- Purpose: turns the lifting screw of a 500 kg carrier, at a third of its pinion's speed.
- Datum: the screw's axis, and the top of the spacer on which the gear stands.
- Pinion: 20 teeth, module 2, 20° pressure angle, axis 80 mm away. Its teeth run from 1 below the datum to 19 above.
- Screw: 20 mm end with a 6 × 6 × 16 key. Its 25 mm shoulder rests on the gear's upper face and pushes the whole lifting force through it, 10 kN at the most.
- Spacer below: 29 mm outside.
- Torque up to 10 N m at 200 rpm, both ways, greased.
- Room: a hood 64 mm from the axis at the sides and 20 above the datum; screw heads 1.3 below it.
- 200 a year.

A third of the speed at module 2 means 60 teeth, and (20 + 60) × 2 / 2 gives the 80 mm between axes. The tips are 124 across, 2 mm inside the hood.

The teeth have an easy life: 10 N m at a 60 mm radius is 167 N, and over the 18 mm width 167 × 2.3 / (18 × 2) = 11 MPa at their roots. That width lies 1 mm inside the pinion's at each end, so small errors in height cost no contact. The hub works harder. The screw's shoulder bears on a ring from 21 to 25 mm, less the keyway, so 10 kN presses with about 76 MPa.

I therefore take heat-treated 42CrMo4 bar, turn it, broach the keyway and hob the teeth. Nothing is hardened afterwards, so nothing warps. The teeth are thinned by 0.1 mm for backlash. Six 22 mm holes take out 0.3 kg and leave 9.5 mm of rim under the teeth.

CAD program (build123d, mm):

```python
"""Spindle gear."""

import math
from build123d import *

LEAD_IN = 0.5
SIDES = (-1, 1)  # the two flanks of a tooth


def ring(diameter, count, start=0):
    return [polar(diameter / 2, start + 360 * k / count) for k in range(count)]


def polar(radius, angle):
    return radius * math.cos(math.radians(angle)), radius * math.sin(math.radians(angle))


BEARING_BORE = 20
MODULE = 2
GEAR_TEETH = 60
BACKLASH = 0.1
GEAR_W = 18
GEAR_HOLES, GEAR_HOLE_D = ring(74, 6, 30), 22
GEAR_KEY = (6, 12.8)


def spots(frames, points, z=0, under=False):
    """A place at each point in each frame; under: upside down, for what goes in from the far side."""
    return [frame * Pos(*point, z) * Rot(180 * under, 0, 0) for frame in frames for point in points]


ORIGIN, CENTRE = [Pos()], [(0, 0)]
DOWN = (Align.CENTER, Align.CENTER, Align.MAX)


def drill(places, d, depth, sink=None, counterbore=None):
    """Holes down from each place; sink: the screw size of a countersink (ISO 10642); counterbore: diameter and depth."""
    with Locations(*places):
        Cylinder(d / 2, depth, align=DOWN, mode=Mode.SUBTRACT)
        if sink:
            Cone(d / 2, 1.12 * sink, 1.12 * sink - d / 2, align=DOWN, mode=Mode.SUBTRACT)
        if counterbore:
            Cylinder(counterbore[0] / 2, counterbore[1], align=DOWN, mode=Mode.SUBTRACT)


def top(points, z):
    return spots(ORIGIN, points, z)


def bore(places, d, depth):
    """Seats down from each place, with a lead-in."""
    drill(places, d, depth)
    with Locations(*places):
        Cone(d / 2, d / 2 + LEAD_IN, LEAD_IN, align=DOWN, mode=Mode.SUBTRACT)


def block(x, y, z, mode=Mode.ADD):
    """A box between two values on each axis."""
    with Locations((sum(x) / 2, sum(y) / 2, sum(z) / 2)):
        Box(abs(x[1] - x[0]), abs(y[1] - y[0]), abs(z[1] - z[0]), mode=mode)


def teeth(count):
    """An involute spur gear's outline, 20 degrees, with a tooth on +x."""
    pitch = MODULE * count / 2
    base, tip, root = polar(pitch, 20)[0], pitch + MODULE, pitch - 1.25 * MODULE
    involute = lambda r: math.degrees(math.sqrt((r / base) ** 2 - 1) - math.acos(base / r))
    half = lambda r: 90 / count - math.degrees(BACKLASH / 2 / pitch) + involute(pitch) - involute(max(r, base))
    start = max(base, root + 0.3 * MODULE)
    radii, foot = [start + (tip - start) * k / 4 for k in range(5)], half(start) + math.degrees(0.2 * MODULE / root)
    with BuildLine() as tooth:
        for s in SIDES:
            flank = [polar(r, s * half(r)) for r in radii]
            ThreePointArc(*flank[:3])
            ThreePointArc(*flank[2:])
            Line(flank[0], polar(root, s * foot))
        Line(polar(tip, -half(tip)), polar(tip, half(tip)))
        Line(polar(root, foot), polar(root, 360 / count - foot))
    return Face(Wire([edge.rotate(Axis.Z, 360 * k / count) for k in range(count) for edge in tooth.edges()]))


with BuildPart() as part:
    extrude(teeth(GEAR_TEETH), amount=GEAR_W, dir=(0, 0, 1))
    bore(top(CENTRE, GEAR_W), BEARING_BORE, GEAR_W)
    block((0, GEAR_KEY[1]), (-GEAR_KEY[0] / 2, GEAR_KEY[0] / 2), (0, GEAR_W), Mode.SUBTRACT)
    drill(top(GEAR_HOLES, GEAR_W), GEAR_HOLE_D, GEAR_W)

result = part.part
```
